Through the middle of a robot's wrist joint run an 8 mm air hose, a 5.5 mm bus cable and two 3 mm cores. A tube has to shield them from the motor shaft, which turns round it at up to 3,600 rpm in a 21 mm bore, while the tube turns with the slow output. Measure from the reducer's output face into the joint. The output flange in front of that face is at least 7 mm thick with an 18 mm bore, and the tube is fixed there. A ball bearing in the shaft, 18 mm bore and 4 mm wide, sits at 117.5 mm. An encoder ring, also of 18 mm bore and 8 mm wide, sits at 130 mm, and its cone-pointed M3 screw needs a definite place 4 mm along the ring. A cable guide begins at 140 mm. Two a robot make 400 a year.

Four lines that twist need all the bore they can get, so the tube has 16 mm inside and thin walls. It is turned from drawn 6061 tube, 146 mm long, and ends 1 mm before the cable guide.

Most of it is Ø20 mm, which leaves 0.5 mm to the fast shaft. At the front a 7 mm length of Ø18 mm is bonded in the flange, up to a shoulder that sets the tube's depth.

At the rear the tube is Ø17.95 mm. It slides through the bearing and floats there, so heat can lengthen it without loading the bearing. The step lies 1 mm before the bearing and never touches it. Hard anodising protects this sliding seat and takes up about half of the play.

A Ø2 mm hole receives the cone-pointed screw. It gives the encoder ring its zero and its distance again after every service.

CAD program (FreeCAD, mm):

```python
"""Wrist cable tube. The reducer's output face, from which the brief measures, lies at z = -3, and z rises into the joint."""

import math

import FreeCAD as App
import Part
from FreeCAD import Vector

FLOAT = 0.05  # play of a floating ring on its aluminium journal, half of which the hard anodising takes up
RING_H = 8
SET_SCREW_ANGLE = 240
ZERO_HOLE = 2
OUT_Z = -3
TUBE_BEARING_W = 4
BOARD_T = 1.6
READER_H = 3
REAR_WALL = 11

tube_dia, tube_d, tube_bore = 18, 20, 16
winding, post = 5, 30
stack, flange_t, screw, depth, seal_w, web = 18, 9, (4, 20), 27, 5, 7

# A joint's cartridge along its axis: z = 0 is the housing's output end, and z rises toward the cap.
flange_z = seal_w + 2 + screw[0]
can_z = flange_z + flange_t
back_z = can_z + depth
stack_z = back_z + 3 + winding
bearing_z = stack_z + stack + winding + 3
rear_z = bearing_z + REAR_WALL
board_z = rear_z + post
shaft_end = board_z - READER_H - 0.5
ring_z = board_z + BOARD_T + READER_H + 0.5
tube_z = (OUT_Z - web, ring_z + RING_H + 1)


def polar(r, angle):
    return r * math.cos(math.radians(angle)), r * math.sin(math.radians(angle))


def turned(*corners):
    """Half section of a round piece from its corners (diameter, z) or (diameter, z, chamfer)."""
    spots, points = [Vector(c[0] / 2, 0, c[1]) for c in corners], []
    for k, (spot, corner) in enumerate(zip(spots, corners)):
        sides = (spots[k - 1], spots[(k + 1) % len(spots)])
        points += [spot + (side - spot).normalize() * corner[2] for side in sides] if len(corner) > 2 else [spot]
    return Part.Face(Part.makePolygon(points + [points[0]]))


def tube_section():
    """One end is bonded in the flange up to its shoulder; the other slides through its bearing, floats in it, and carries the output encoder's ring."""
    (low, high), journal = tube_z, shaft_end - TUBE_BEARING_W - 1
    return turned((tube_bore, low, 0.4), (tube_dia, low, 0.3), (tube_dia, OUT_Z), (tube_d, OUT_Z), (tube_d, journal),
                  (tube_dia - FLOAT, journal), (tube_dia - FLOAT, high, 0.4), (tube_bore, high, 0.4))


def zero_hole():
    start = Vector(*polar(tube_dia / 2, SET_SCREW_ANGLE), ring_z + RING_H / 2)
    inward = Vector(*polar(-1, SET_SCREW_ANGLE), 0)
    return Part.makeCylinder(ZERO_HOLE / 2, 4, start, inward)


tube = tube_section().revolve(Vector(0, 0, 0), Vector(0, 0, 1), 360)
tube = tube.cut(zero_hole())  # the ring's cone-pointed screw finds its zero and its air gap here

result = tube
Part.show(result)
```
